Design the wall that carries the guide rails on a robot's vertical ram, a welded box 200 mm wide and 3,570 mm long between its end plates. We build 20 a year.

From the ram's centre line: the side walls are 6 mm thick with their outer faces at 100 mm, and they end against the back of this wall. On its front, two rail seats are welded from 48 to 88 mm each side, and cross ribs join them every 317 mm. The seats hold all the rail screws. The rails overhang the ram: their guide rollers press at 124 mm, square to the wall, either way.

If the robot hits its end buffers with the ram down, each roller block brings an estimated 16 kN; in normal work it is about 1.9 kN. The seats are milled after welding.

The rollers press outside the ram's own width, so they twist the rail seats and bend this wall. It bends over the side walls, whose middle is at 97 mm, so the lever is 124 - 97 = 27 mm, and 16 kN makes 0.43 kN m. Spread over one rib pitch of 317 mm, a 10 mm plate sees about 82 MPa. At the side walls' 6 mm it would be about 227 MPa, which leaves almost nothing below the 235 MPa at which S235 yields. So this wall is 10 mm S235.

It is a plain laser-cut plate, 3,570 x 200 mm. It covers the edges of both side walls, which puts them close behind the seats and lets the corner welds run along the outside. I leave it without holes: the rails are screwed into their seats, and each opening would weaken the wall where it bends.

The part in build123d (millimetres):

```python
"""Ram front, lying down: x runs up the ram from the wall's lower end, y = 0 is the ram's centre line, and the side walls meet the face at z = 0."""

from build123d import *

RAM = 200
RAM_L = 3570
RAM_FRONT_T = 10
X = Vector(1, 0, 0)
Y = Vector(0, 1, 0)
UP = (Align.CENTER, Align.CENTER, Align.MIN)
FROM_X = (Align.MIN, Align.CENTER)


def aim(origin, z, x=None):
    """A place whose own z points along z."""
    return Plane(origin, x_dir=x or (Y if abs(z.X) > 0.9 else X), z_dir=z).location


def drill(*sets):
    """Cuts sets of holes in the part that is being built."""
    for h in sets:
        with Locations(*[aim(p, h.way) for p in h.at]):
            Cylinder(h.d / 2, h.depth, align=UP, mode=Mode.SUBTRACT)
            if h.sink:
                Cylinder(h.sink[0] / 2, h.sink[1], align=UP, mode=Mode.SUBTRACT)
            if h.countersink:
                Cone(h.countersink / 2, 0, h.countersink / 2, align=UP, mode=Mode.SUBTRACT)
            if h.blind:
                Cylinder(h.core / 2, h.drilled, align=UP, mode=Mode.SUBTRACT)
                with Locations((0, 0, h.drilled)):
                    Cone(h.core / 2, 0, 0.3 * h.core, align=UP, mode=Mode.SUBTRACT)


def flat_bar(length, width, t, *holes, align=(Align.CENTER, Align.CENTER)):
    with BuildPart() as bar:
        with BuildSketch():
            Rectangle(length, width, align=align)
        extrude(amount=t)
        drill(*holes)
    return bar.part


result = flat_bar(RAM_L, RAM, RAM_FRONT_T, align=FROM_X)
```
